We need the front bumper of a 1.5 kg round robot vacuum. It covers the front half of the body and moves back 3.5 mm when hit. Sizes are from the robot's centre, at floor level.

- Body wall behind it: 138.2 mm radius. At both ends of the bumper this wall is 2 mm thick and stops 27 mm up.
- Body ledge under its top edge: 61.8 mm up. Inward of it nothing stands higher until the body's top rises at 128 mm radius. Only behind the bumper's ends does the ledge climb to the body's raised rim, whose inner edge is at 136.2 mm radius.
- Behind each end of the bumper the body steps out to its full width, 7.6 mm behind the centre.
- Two fixed 6 mm bushes guide it, 115 mm forward and 56 mm to each side, with free height from 24.3 to 26.7 mm.
- Two levers push its inner face forward with 1 to 1.5 N each, 68 mm to each side and 39 mm up.
- A tinted strip lies in its face: 10.5 mm high, centred 45 mm up, radii 143.8 to 145.7 mm.

People will lift the robot by it. Indoor use; 100,000 a year.

The bumper must slide freely yet carry the robot, so I mould it in ABS as a 2 mm wall with its guides in one piece. The outside radius is 145.3 mm at the foot and leans in 2.2°. That leaves more than the 3.5 mm stroke in front of the body. A top flange reaches in to 136.2 mm, 0.4 mm above the ledge.

Two tabs, 13 wide and 2 thick, have slots 6.5 × 9.5 mm; on a 6 mm bush that gives exactly 3.5 mm. Lifted at the front, each tab takes 7.4 N about 17 mm from the wall: 14 MPa at its root. At each end a hook 2.25 mm thick reaches under the body's wall with 0.25 mm of play, so the ends can't pull up.

The strip's bed is 0.5 mm deep at its upper edge and 0.9 mm at its lower, where it leaves 1.1 mm of wall. Bed, guides and hooks lie across the main draw, so the mould needs slides outside and inside.

The part in CadQuery (millimetres):

```python
"""Bumper."""

import math
import cadquery as cq

WALL = 2
THIN = 1.6
FINE = 0.7
PLAY = 0.25
CORNER_R, ROOT_R = THIN / 2, 0.5  # inside corners at the flange and the guides, and where the returns meet the wall
SIDES = (-1, 1)
BODY_R = 145
TOP = 67
RIM_R = 136.2
LEDGE_Z = 61.8
INSET_R = 138.2
CHEEK_Z = 27
BUMPER_R, BUMPER_Z, BUMPER_TOP, BUMPER_END, BUMPER_LEAN, STROKE = 145.3, 24.5, 64.8, 3, 2.2, 3.5
STRIP_Z, STRIP_H, STRIP_R, STRIP_T = 45, 10.5, 143.8, 1.9
GUIDE, GUIDE_W = (-115, 56), 13
RETURN_T, RETURN_Y, HOOK_Y = 3, INSET_R + 1.2, 134.8  # a hook at each end slides under the body's wall
KEEPER_D = 6


def tan(degrees):
    return math.tan(math.radians(degrees))


def polygon(*corners):
    """A third number rounds a corner."""
    points = [corner[:2] for corner in corners]
    outline = cq.Sketch().polygon(points + points[:1])
    for x, y, radius in (corner for corner in corners if len(corner) > 2):
        outline = outline.reset().vertices(cq.selectors.NearestToPointSelector((x, y, 0))).fillet(radius)
    return outline.reset()


def spun(section):
    """Revolves a section of radius and height about z."""
    return cq.Workplane("XZ").placeSketch(section).revolve(360, (0, 0, 0), (0, 1, 0))


def blocks(x0, x1, y0, y1, z0, z1, draft=0):
    """A block on each side, from z0 up or down to z1; it narrows on the way by the draft."""
    return (
        cq.Workplane("XY", origin=(0, 0, z0))
        .pushPoints([((x0 + x1) / 2, side * (y0 + y1) / 2) for side in SIDES])
        .rect(x1 - x0, y1 - y0)
        .extrude(z1 - z0, taper=draft)
    )


def nearest(x, y, z):
    """Selects the edge closest to a point, and its twin on the other side."""
    return cq.selectors.NearestToPointSelector((x, -y, z)) + cq.selectors.NearestToPointSelector((x, y, z))


def bumper_r(z):
    return BUMPER_R - (z - BUMPER_Z) * tan(BUMPER_LEAN)


def strip_band(grow=0):
    """The bumper's strip; grown, its bed."""
    low, high, inner = STRIP_Z - STRIP_H / 2 - grow, STRIP_Z + STRIP_H / 2 + grow, STRIP_R - grow / 3
    outer = STRIP_R + STRIP_T + grow
    band = spun(polygon((inner, STRIP_Z), (inner + 0.07, low), (outer - 0.15, low, 0.4), (outer, STRIP_Z),
                        (outer - 0.15, high, 0.4), (inner + 0.07, high)))
    span = (
        cq.Workplane("XY")
        .box(2 * BODY_R + grow, 4 * BODY_R, high - low + 0.2)
        .edges("|Y")
        .fillet(2 + grow)
        .translate((grow / 2 - BODY_R, 0, STRIP_Z))
    )
    return band.intersect(span)


under, x, y = LEDGE_Z + 0.4, *GUIDE
bumper = spun(polygon((BUMPER_R - WALL, BUMPER_Z), (BUMPER_R, BUMPER_Z), (bumper_r(BUMPER_TOP), BUMPER_TOP - 0.5, 1.2),
                      (RIM_R + 0.4, BUMPER_TOP, 0.7), (RIM_R, under + 0.3), (bumper_r(under) - WALL, under, CORNER_R)))

# returns at the ends, each with its hook
returns = (
    blocks(BUMPER_END - RETURN_T - 0.7, BUMPER_END + 1, RETURN_Y, BUMPER_R, under + 1, BUMPER_Z, FINE)
    .union(blocks(BUMPER_END - RETURN_T, BUMPER_END + 1, HOOK_Y, RETURN_Y + 1, BUMPER_Z, CHEEK_Z - PLAY))
    .intersect(spun(polygon((0, 0), (bumper_r(0) - WALL / 2, 0), (bumper_r(TOP) - WALL / 2, TOP), (0, TOP))))
)
bumper = (
    bumper.union(returns)
    .edges(nearest(BUMPER_END - RETURN_T, bumper_r(STRIP_Z) - WALL, STRIP_Z))
    .fillet(ROOT_R)
)

beyond = (
    cq.Workplane("XZ")
    .polyline([(BUMPER_END, 0), (2 * BODY_R, 0), (2 * BODY_R, TOP), (BUMPER_END - 0.6, TOP)])
    .close()
    .extrude(2 * BODY_R, both=True)
)


def at_end(edge):
    """The outer, top and rim edges of the end faces."""
    c = edge.Center()
    return (
        BUMPER_END - 0.7 <= c.x <= BUMPER_END
        and CHEEK_Z <= c.z <= TOP
        and (abs(c.y) > bumper_r(c.z) - 1 or c.z > under + 1)
    )


bumper = bumper.cut(beyond).edges().filter(at_end).fillet(0.6)
bumper = bumper.cut(strip_band(0.15))

# slotted guides
slots = (
    cq.Workplane("XY")
    .pushPoints([(x - STROKE / 2, side * y) for side in SIDES])
    .slot2D(STROKE + KEEPER_D, KEEPER_D + 2 * PLAY)
    .extrude(TOP)
)
guides = (
    blocks(-BODY_R, x + GUIDE_W / 2, y - GUIDE_W / 2, y + GUIDE_W / 2, BUMPER_Z, BUMPER_Z + WALL)
    .edges("|Z")
    .fillet(3)
    .cut(slots)
    .intersect(cq.Workplane("XY").circle(BUMPER_R - WALL / 2).extrude(TOP))
)
guide_top = BUMPER_Z + WALL
wall_x = -math.sqrt((bumper_r(guide_top) - WALL) ** 2 - y**2)
bumper = bumper.union(guides).edges(nearest(wall_x, y, guide_top)).fillet(CORNER_R)

result = bumper
```
